Design the part that carries a monitor's neck up and down inside a slim column, 40,000 a year. Datum: column centreline, mid-plane, neck height; mm.

- Fixed rails: inner edges at x ±55.5, centred 2.25 forward. Four acetal pads, 14 long, join you to them at y -23 and -153.
- Neck arm: 88 wide outside, M4 holes 17 and 35 forward, 1.5 below its centre. It must sit level, though the column leans back 3 degrees.
- Cover: 6 forward, slotted at x 42 to 48 each side.
- A cable tube, 54 wide, stands in the middle. Over the travel it reaches from y -37 to below -250.
- Gas spring: 10 in diameter, at x 32.5, hung from an M3 thread at y -28.
- Buffers at x ±50.5 meet you at y -10 and -167.

The head weighs 40 N, 107 forward. At worst a hand adds 60 N forward, 183 above the datum.

The part is a flat plate between the rails with two blades bent forward through the cover's slots, so one pressing does it all. The blades are cut 3 degrees off square, which sets the neck level.

The plate is a fork, open at the bottom, because a bar across its foot would hit the cable tube on the way up. The left leg is 26.5 wide. The right one is only 16, since the gas spring runs beside it. Notches hold the pads at their heights.

The bends are the weak section, 12.6 x 3 each. Hand and head twist the pair with 60 x 183 + 40 x 105 = 15,200 N mm, which makes 7,600/(0.28 x 12.6 x 3²) = 240 MPa of shear. Soft C45 would yield, so the part is hardened and tempered after forming.

It is bent and tapped soft, from annealed C45 strip 3 thick, with an inside radius of 4.5 so that the bends don't crack.

The model, in FreeCAD:

```python
"""Carriage."""

import FreeCAD as App
import Part
from FreeCAD import Vector
from math import radians, tan

COLUMN_W = 144
LEAN = 3
STEEL = 2.5
RAIL_Z = 1
RAIL_X = 55.5
CARRIAGE_HALF, SHOULDER, CARRIAGE_FOOT, FORK_HALF, FORK_TOP = 54.5, -10, -167, 28, -35
CARRIAGE_T = 3
CARRIAGE_Z = RAIL_Z + (STEEL - CARRIAGE_T) / 2  # centred on the rails
PAD_L = 14
PAD_WEB = 3.2
PAD_YS = (-23, -153)
PAD_X = RAIL_X - 0.15 - PAD_WEB / 2
BLADE_H, BLADE_L, BLADE_R, BLADE_SCREWS, BLADE_SCREW_Z = 12.6, 41, 4.5, (17, 35), -1.5
GAS_X = 32.5
GAS_D = 10
UPPER_EYE = -28
ANCHOR_THREAD = 3
ARM_HALF = 44


def rounded_block(half, bottom, radius):
    """A block up to the tips of the blades, with its two lower edges rounded."""
    block = Part.makeBox(2 * half, 2 * BLADE_H, BLADE_L - bottom, Vector(-half, -BLADE_H, bottom))
    lower = [
        e for e in block.Edges
        if abs(e.CenterOfMass.z - bottom) < 0.01 and abs(abs(e.CenterOfMass.x) - half) < 0.01
    ]
    return block.makeFillet(radius, lower)


def upright_edges(shape):
    """The edges of a flat shape that run through its thickness."""
    return [e for e in shape.Edges if e.BoundBox.ZLength > CARRIAGE_T / 2]


def carriage_plate():
    """The flat of the carriage between its two bends: a fork that passes either side of the cable opening and the gas spring."""
    root, notch, wide = ARM_HALF - BLADE_R, PAD_X - PAD_WEB / 2, GAS_X + GAS_D / 2 + 1
    side = [(0, CARRIAGE_FOOT), (CARRIAGE_HALF, CARRIAGE_FOOT), (CARRIAGE_HALF, SHOULDER), (root - 1.5, SHOULDER),
            (root - 1.5, -BLADE_H / 2), (root, -BLADE_H / 2), (root, BLADE_H / 2), (0, BLADE_H / 2)]
    outline = Part.makePolygon([Vector(x, y, CARRIAGE_Z) for x, y in side + side[:1]])
    plate = Part.Face(outline).extrude(Vector(0, 0, CARRIAGE_T))
    relief = [e for e in upright_edges(plate) if abs(e.CenterOfMass.x - (root - 1.5)) < 0.01]
    plate = plate.makeFillet(1.4, relief)
    for y in PAD_YS:
        corner = Vector(notch, y - (PAD_L + 0.3) / 2, CARRIAGE_Z)
        plate = plate.cut(Part.makeBox(10, PAD_L + 0.3, CARRIAGE_T, corner))
    plate = plate.fuse(plate.mirror(Vector(0, 0, 0), Vector(1, 0, 0))).removeSplitter()

    opening = Part.makeBox(
        FORK_HALF + wide, -CARRIAGE_FOOT, CARRIAGE_T, Vector(-FORK_HALF, FORK_TOP + CARRIAGE_FOOT, CARRIAGE_Z)
    )
    opening = opening.makeFillet(3, upright_edges(opening))
    anchor = Part.makeCylinder(ANCHOR_THREAD / 2, CARRIAGE_T, Vector(GAS_X, UPPER_EYE, CARRIAGE_Z))
    return plate.cut(opening).cut(anchor)


def blade_profile():
    """A blade of the carriage seen from the side (up, forward): it runs level out of the leaning column."""
    start, half, slope = CARRIAGE_Z + CARRIAGE_T + BLADE_R, BLADE_H / 2, tan(radians(LEAN))
    drop = BLADE_L * slope
    outline = [(-half, 0), (half, 0), (half - 0.4, start), (half - drop, BLADE_L), (-half - drop, BLADE_L), (-half, start)]
    wire = Part.makePolygon([Vector(-COLUMN_W, y, z) for y, z in outline + outline[:1]])
    profile = Part.Face(wire).extrude(Vector(2 * COLUMN_W, 0, 0))
    for d in BLADE_SCREWS:
        centre = Vector(-COLUMN_W, BLADE_SCREW_Z - d * slope, d)
        profile = profile.cut(Part.makeCylinder(2.15, 2 * COLUMN_W, centre, Vector(1, 0, 0)))
    return profile


carriage = (
    rounded_block(ARM_HALF + CARRIAGE_T, CARRIAGE_Z, BLADE_R + CARRIAGE_T)
    .cut(rounded_block(ARM_HALF, CARRIAGE_Z + CARRIAGE_T, BLADE_R))
    .common(blade_profile())
    .fuse(carriage_plate())
    .removeSplitter()
)

result = carriage
Part.show(result)
```
